Three of these hold a holding brake's magnet at the right distance from its fixed plate and stop the armature from turning. Starting at the plate's rear face, the stack between plate and magnet is a lined disc of 5.4 mm, an armature of 4.8 mm and a free gap of 0.2 mm. The plate is 2.8 mm thick, lies on a bracket, and has a 6 mm hole for each at radius 35.5; an M4 screw runs through magnet, spacer and plate into the bracket. The armature slides along them in notches 8.15 mm wide and brings 4.7 N m, half the brake's torque. It is hot and dusty in there. At three to a motor, 18,000 are used a year.

The length is the whole point: 5.4 + 4.8 + 0.2 = 10.4 mm between the shoulder and the far end. Turning from free-cutting bar and facing to length holds it, and the gap needs no adjuster. Zinc plating keeps off rust.

The body is 8 mm across, so the armature slides with 0.15 mm of play. If one spacer took all the torque, it would see 4.7/0.0355 = 132 N, little for a steel post clamped at both ends.

A nose of 5.9 mm enters the plate's 6 mm hole and locates the spacer. It is 2.3 mm long, 0.5 short of the plate's thickness, so the shoulder clamps the plate and the nose never touches the bracket. The 4.2 mm bore fits closely round the M4 screw, and both ends are chamfered 0.3 mm.

The part in FreeCAD (millimetres):

```python
"""Brake spacer."""

import math
import FreeCAD as App
import Part
from FreeCAD import Vector

LEAD_IN = 0.5  # default chamfer of seat(); both ends of the spacer take 0.3 instead
HOUSING_AT = 158
AIR_GAP, ARMATURE_T = 0.2, 4.8  # spacer, armature and lined disc are each finished to size: the gap comes out at 0.15 to 0.25
PLATE_T = 2.8
LINING_T = 1.7
DISC_T = 2
SPACER_D = 8
SPACER_BORE = 4.2
SPACER_HOLE = 6
SPACER_NOSE_L = 2.3
PLATE_AT = HOUSING_AT
DISC_AT = PLATE_AT + PLATE_T + LINING_T
ARMATURE_AT = DISC_AT + DISC_T + LINING_T
MAGNET_BODY_AT = ARMATURE_AT + ARMATURE_T + AIR_GAP
SPACER_L = MAGNET_BODY_AT - PLATE_AT - PLATE_T


def seat(d, mouth, floor, lead=LEAD_IN):
    """Contour of a bore or of a shaft's seat (negative lead), from its chamfered mouth inward."""
    return [(d / 2 + lead, mouth), (d / 2, mouth + math.copysign(lead, floor - mouth)), (d / 2, floor)]


def half_section(points):
    corners = [Vector(x, 0, z) for x, z in points]
    return Part.Face(Part.makePolygon(corners + corners[:1]))


SPACER_OUTSIDE = [*seat(SPACER_HOLE - 0.1, -SPACER_NOSE_L, 0, -0.3), (SPACER_D / 2, 0)]  # its nose stands in the plate
SPACER_END = seat(SPACER_D, SPACER_L, SPACER_L - 1, -0.3)[:2]

section = half_section([(SPACER_BORE / 2, -SPACER_NOSE_L), *SPACER_OUTSIDE, *SPACER_END[::-1], (SPACER_BORE / 2, SPACER_L)])

result = section.revolve(Vector(0, 0, 0), Vector(0, 0, 1), 360)
Part.show(result)
```
